- Underside of a drone's right wing panel. It gives the air its surface and is bonded to a foam core over nearly all of its area.
- Datum: the spar line at the root; distances run outboard and aft.
- Form: chord 385 mm at the root and 200 mm at 1,318 mm; spar line at 30% of the chord, swept 18.5°. The surface is up to 23 mm deep.
- Flap: 720 mm long, starting 570 mm outboard, hinged at 78% of the chord. It needs 1.5 mm at each end and 0.5 mm at the hinge.
- Bays: clear openings of 56 x 26 mm at (55.5, -39) and 90 x 32 mm at (178, 126). Their M2.5 cover screws stand on patterns of 65 x 35 and 99 x 41 mm.
- A drain leaves at about (883, 347).
- Load: about 620 Pa at 5 g. Sun, rain, -30 to 40 °C.
- 200 a year; low mass matters.

This is a large, shallow surface that foam supports nearly everywhere, so it needs little thickness of its own. I form it from 0.5 mm ASA sheet over one tool and trim it with a router. A laminated skin would be stiffer, but each would take hand work. ASA stands sunlight well and takes paint.

At most 23 mm of depth on a 385 mm chord hardly stretches the sheet, and 0.48 mm is left. The skin then weighs about 0.18 kg. The foam carries the 620 Pa between skin and spar.

The router cuts the flap's recess with 2 mm corner radii, which spare the thin sheet a sharp notch. The two bay openings have 5 mm corners for the same reason. The eight screw holes are 4 mm, so the skin need not match the threads beneath exactly. The drain hole is also 4 mm.

CAD program (build123d, mm):

```python
"""Right lower skin.

The origin is the spar line at the root, y runs aft and z up. It is drawn with x outboard and mirrored at the end, so in the result outboard is -x.
"""

import math
from build123d import *

SWEEP = 18.5
PANEL, ROOT_CHORD, TIP_CHORD, SPAR_AT = 1318, 385, 200, 0.3
THICKNESS, ROOT_CAMBER, TIP_CAMBER, REFLEX = 0.12, 0.02, 0.002, 0.018  # of the chord; the reflex holds the nose up, and less camber at the tip is the washout
KNEE, LAND = 0.74, 0.98  # the section runs straight from the knee to the land, where the two skins are bonded flat
SKIN = 0.48
SEAM = 0.09
LOCK_Y = 80
LOCK_X = 5.5
COVER_R = 5
COVER_INSET = 4.5
LEDGE = 9
ROOT_PANEL, AERIAL_PANEL = (55.5, -39, 74, 44), (178, 126, 108, 50)  # middle x, y, and size
RECEIVER_PANEL = (400, 208, 64, 64)
PROBE_X = 86
PROBE_SHANK_D = 6
HINGE_AT = 0.78
ELEVON_FROM = 570
ELEVON_LONG = 720
HINGE_GAP = 0.5
END_GAP = 1.5
NOTCH_R = 2
SERVO_PANEL, SERVO_DRAIN = (284, -54, 72, 76), (305, -71)
X, Y, Z = Vector(1, 0, 0), Vector(0, 1, 0), Vector(0, 0, 1)
CUT = Mode.SUBTRACT
SIDES = (1, -1)


def tan(degrees):
    return math.tan(math.radians(degrees))


def rod(d, z0, z1, mode=Mode.ADD):
    with Locations((0, 0, (z0 + z1) / 2)):
        Cylinder(d / 2, abs(z1 - z0), mode=mode)


def bore(d, z0, z1):
    rod(d, z0, z1, CUT)


def block(x0, x1, y0, y1, z0, z1, mode=Mode.ADD):
    with Locations(((x0 + x1) / 2, (y0 + y1) / 2, (z0 + z1) / 2)):
        Box(abs(x1 - x0), abs(y1 - y0), abs(z1 - z0), mode=mode)


def prism(plan, z0, z1, at=Location()):
    """A solid over a flat outline."""
    return at * Solid.extrude(Pos(0, 0, z0) * plan, (0, 0, z1 - z0))


def rounded(corners, r):
    face = Face(Wire.make_polygon([(x, y, 0) for x, y in corners]))
    face = face if face.normal_at().Z > 0 else -face
    return face.fillet_2d(r, face.vertices()) if r else face


def oblong(x, y, w, h, r, grow=0):
    return rounded([(x + i * (w / 2 + grow), y + j * (h / 2 + grow)) for i, j in ((-1, -1), (1, -1), (1, 1), (-1, 1))], r)


def grid(w, h, x=0, y=0):
    return [(x + i * w / 2, y + j * h / 2) for i in SIDES for j in SIDES]


def facing(point, way, x_dir=None):
    """A place whose z points that way."""
    return Plane(Vector(point), x_dir=x_dir, z_dir=way).location


def spot(place, *xyz):
    return (place * Pos(*xyz)).position


def right_hand(part):
    return part.mirror(Plane.YZ)


def chord(x):
    return ROOT_CHORD + (TIP_CHORD - ROOT_CHORD) * x / PANEL


def chord_y(x, u):
    return x * tan(SWEEP) + (u - SPAR_AT) * chord(x)


def ordinate(u, side, camber, length):
    """Height of the upper (1) or lower (-1) surface: NACA thickness on a reflexed mean line."""
    v = min(u, KNEE)
    half = 5 * THICKNESS * (0.2969 * math.sqrt(v) - 0.126 * v - 0.3516 * v**2 + 0.2843 * v**3 - 0.1036 * v**4)
    t = v / KNEE
    mean = camber * 27 / 4 * t * (1 - t) ** 2 - REFLEX * t * t * (3 - 2 * t)
    return length * (mean + side * half) * max(LAND - u, 0) / (LAND - v) + side * SKIN * t


def foil(x, u, side, inset=0):
    """The point at span x and at u of the chord, inset under the surface."""
    ends = []
    for at, camber in ((0, ROOT_CAMBER), (PANEL, TIP_CAMBER)):
        on = lambda v: Vector(at, chord_y(at, v), ordinate(v, side, camber, chord(at)))
        if u >= KNEE:
            inward = -side * Z
        else:
            inward = side * (on(u + 1e-5) - on(u - 1e-5)).normalized().cross(X) if u else Y
        ends.append(on(u) + inset * inward)
    return ends[0] + (ends[1] - ends[0]) * (x / PANEL)


def foil_edges(x, side, inset=0, to=1):
    steps = [math.sqrt(KNEE) * k / 14 for k in range(15)]
    points = [foil(x, t * t, side, inset) for t in steps[:-1]] + [foil(x, KNEE, side, inset)]
    aft = [foil(x, u, side, inset) for u in ((KNEE, LAND, to) if to > LAND else (KNEE, to))]
    return [Edge.make_spline(points, parameters=steps), *map(Edge.make_line, aft, aft[1:])]


def shut(a, b):
    """Two runs of edges from nose to tail, joined to one outline."""
    ends = ((a[0] @ 0, b[0] @ 0), (a[-1] @ 1, b[-1] @ 1))
    return Wire([*a, *b, *(Edge.make_line(p, q) for p, q in ends if (p - q).length > 1e-6)])


def on_skin(x, y, side, inset=0):
    """The place on the skin over x, y, facing outward."""
    u = (y - x * tan(SWEEP)) / chord(x) + SPAR_AT
    here = foil(x, u, side)
    out = side * (foil(x + 1, u, side) - here).cross(foil(x, u + 0.002, side) - foil(x, u - 0.002, side)).normalized()
    return facing(here - inset * out, out)


def aft_plane(side):
    """The flat aft part of a surface, with x along the hinge line."""
    root, outer, tail = foil(ELEVON_FROM, HINGE_AT, side), foil(PANEL, HINGE_AT, side), foil(PANEL, LAND, side)
    return Plane(root, x_dir=outer - root, z_dir=(outer - root).cross(tail - root))


ELEVON = aft_plane(-1).location
HINGE_PLAN = Pos(ELEVON.position.X, ELEVON.position.Y) * Rot(0, 0, math.degrees(math.atan2(aft_plane(-1).x_dir.Y, aft_plane(-1).x_dir.X)))


def panel_screws(panel, side, at=Location()):
    """Places on the skin of a cover's four screws."""
    x, y, w, h = panel
    points = [spot(at, a, b, 0) for a, b in grid(w - 2 * COVER_INSET, h - 2 * COVER_INSET, x, y)]
    return [on_skin(p.X, p.Y, side) for p in points]


ROOT_SCREWS, AERIAL_SCREWS = panel_screws(ROOT_PANEL, -1), panel_screws(AERIAL_PANEL, -1)
SERVO_SCREWS, RECEIVER_SCREWS = panel_screws(SERVO_PANEL, 1, HINGE_PLAN), panel_screws(RECEIVER_PANEL, 1)
TUB_DRAIN = HINGE_PLAN * Pos(*SERVO_DRAIN)
PROBE = facing((PROBE_X, chord_y(PROBE_X, 0), 0), -Y, X)


def elevon_notch(back, r):
    """What the elevon takes out of the wing's plan."""
    return HINGE_PLAN * rounded([(-END_GAP - back, -HINGE_GAP - back), (ELEVON_LONG + END_GAP + back, -HINGE_GAP - back), (ELEVON_LONG + END_GAP + back, 120), (-END_GAP - back, 120)], r)


def bays(side, hand):
    """The framed openings of one skin, each with its plan's place and its screws; hand is 1 on the left wing."""
    if side > 0:
        return [(SERVO_PANEL, HINGE_PLAN, SERVO_SCREWS), *[(RECEIVER_PANEL, Location(), RECEIVER_SCREWS)] * (hand > 0)]
    return [(ROOT_PANEL, Location(), ROOT_SCREWS), *[(AERIAL_PANEL, Location(), AERIAL_SCREWS)] * (hand < 0)]


def skin_openings(side, hand):
    """The openings and the holes (x, y, d) of one skin."""
    openings = [at * oblong(*panel, COVER_R, -LEDGE) for panel, at, _ in bays(side, hand)]
    holes = [(s.position.X, s.position.Y, 4) for _, _, screws in bays(side, hand) for s in screws]
    return openings, [*holes, (LOCK_X, LOCK_Y + LOCK_X * tan(SWEEP), 8.5) if side > 0 else (TUB_DRAIN.position.X, TUB_DRAIN.position.Y, 4)]


side = -1
hand = -1

openings, holes = skin_openings(side, hand)
with BuildPart() as skin:
    add(Solid.make_loft([shut(foil_edges(x, side), foil_edges(x, side, SKIN)) for x in (0, PANEL - SEAM)], ruled=True))
    block(-1, PANEL + 1, -ROOT_CHORD, PANEL, -side, side * SEAM, CUT)
    for plan in (elevon_notch(0, NOTCH_R), *openings):
        add(prism(plan, -40, 40), mode=CUT)
    for x, y, d in holes:
        with Locations((x, y)):
            bore(d, -40, 40)
    if hand > 0:
        with Locations(PROBE):
            bore(PROBE_SHANK_D + 0.3, 5, -10)

result = skin.part if hand > 0 else right_hand(skin.part)
```
